A small water-jumping robot has a gearbox with two ABS side walls, each 1 mm thick, standing on an ABS deck with their inner faces 7 mm apart. Design the piece that holds them apart at the back and ties them to the tail boom.

Heights are from the deck's top face, and widths from the centre plane. The boom's nose lies on the deck between the walls. It is 3 mm wide, 3.2 mm high and 3 mm long, also ABS. Each wall has a notch, open to the rear, from 2.5 to 4.55 mm up, with a 1.05 mm relief centred on each of its two front corners. The notches' front faces are level with the front of the nose.

When the leg springs are wound, the boom pushes forward with 18 N, which must reach the walls. Expect splashes of fresh water. We need five a year.

The 18 N has to leave the boom's nose and enter two thin walls, so I make one piece that touches all of them. ABS lets solvent cement join it to every neighbour. It is milled from 3 mm sheet, as long as the nose.

A slot 3.05 mm wide and 3.25 mm high straddles the nose, and a leg on each side stands on the deck. The body is 7 mm wide, so its shoulders set the gap between the walls; both are cut in one set-up. Above them, a wing 1 mm wide and 2 mm high reaches into each notch. The notch's own reliefs leave 2.05 - 1.05 = 1 mm of its front face's height to bear on. The wings push on the notches' front faces with 18 / (2 × 1 × 1) = 9 MPa, which is low for ABS, as it yields at about 40 MPa.

A milling cutter leaves round inner corners, which would hold the square mates off their seats. The slot's two corners and the two under the wings therefore get 1.05 mm reliefs.

CAD program (build123d, mm):

```python
"""Wall bridge. Drawn from behind. It straddles the boom's nose, and its wings lie in the walls' notches."""

from build123d import *

GLUE_GAP = 0.05
RELIEF_D = 1.05  # drilled into the inside corners that take a square mate
INSIDE, WALL_T = 7, 1
BRIDGE_T, BRIDGE_H, BRIDGE_WING = 3, 4.5, 2  # it ties the boom to both walls, and holds them apart at the back
BOOM_W = 3
BOOM_H = 3.2


def mirrored(points):
    """A half outline and its mirror image about the second axis."""
    return [*points, *((-x, y) for x, y in reversed(points) if x)]


def reliefs(points):
    with BuildSketch() as holes:
        with Locations(*points):
            Circle(RELIEF_D / 2)
    return holes.sketch


notch, armpit, tip = ((BOOM_W + GLUE_GAP) / 2, BOOM_H + GLUE_GAP), (INSIDE / 2, BRIDGE_H - BRIDGE_WING), INSIDE / 2 + WALL_T
with BuildPart() as bridge:
    with BuildSketch():
        Polygon(*mirrored([notch, (notch[0], 0), (INSIDE / 2, 0), armpit, (tip, armpit[1]), (tip, BRIDGE_H)]), align=None)
        add(reliefs(mirrored([notch, armpit])), mode=Mode.SUBTRACT)
    extrude(amount=BRIDGE_T)

result = bridge.part
```
